The drive screw of a vacuum capacitor hangs in a ball bearing inside an aluminium dome. This part holds the bearing's outer ring up in its seat, and must come out again when the bearing is replaced.

Heights are measured down from the bearing's lower face. The bearing is 32 mm across, and its inner ring turns with the screw. A lock nut 22 mm across turns with it too, and fills the first 4 mm. The dome has an M40 × 1 internal thread from 0 to 5 mm, then opens to a 50 mm pocket. At the end of its stroke the drive nut brings up three screw heads, which reach 27 mm across and stop 6 mm below the bearing.

The steady load is 450 N downward; stall loads go elsewhere. It works in air near 100 °C, with some grease about. Tools reach it only from below, through the dome's open mouth. Quantity: 1,000 a year.

A threaded ring fits the space, because the lock nut has to turn in the middle of it. The bore is 26 mm: it clears the lock nut by 2 mm all round and still covers the outer 3 mm of the bearing, so it presses on the fixed ring only.

The ring is 5 mm thick, as long as the dome's thread. It stays 1 mm clear of the screw heads at the end of the stroke. The load is light for it: 450 / (π × 40 × 4) = 0.9 MPa over the thread between its chamfers.

Two 3 mm holes on a 32 mm circle take a pin spanner from below, and leave the face flush. Thread locker keeps the ring from working loose, and it can still be unscrewed for a new bearing.

It is turned from stainless 304 hollow bar, so little metal is bored away, and the fine thread needs no plating. Chamfers of 0.5 mm at both ends help the thread start.

The model, in OpenSCAD:

```openscad
// Retainer. A threaded ring that clamps the bearing's outer ring in the dome.

$fn = 96;

edge = 0.5;
retainer_m = 40;
retainer_bore = 26;
retainer_t = 5;
spanner_d = 3;  // for a pin spanner
spanner_pcd = 32;
eps = 0.01;

module bolt_circle(d, start, count) {
    for (i = [0 : count - 1])
        rotate([0, 0, start + 360 * i / count])
            translate([d / 2, 0, 0])
                children();
}

module chamfered_disc(d, h, c) {
    rotate_extrude()
        polygon([
            [0, 0],
            [d / 2 - c, 0],
            [d / 2, c],
            [d / 2, h - c],
            [d / 2 - c, h],
            [0, h]
        ]);
}

difference() {
    chamfered_disc(retainer_m, retainer_t, edge);
    translate([0, 0, -eps])
        cylinder(d = retainer_bore, h = retainer_t + 2 * eps);
    bolt_circle(spanner_pcd, 0, 2)
        translate([0, 0, -eps])
            cylinder(d = spanner_d, h = retainer_t + 2 * eps);
}
```
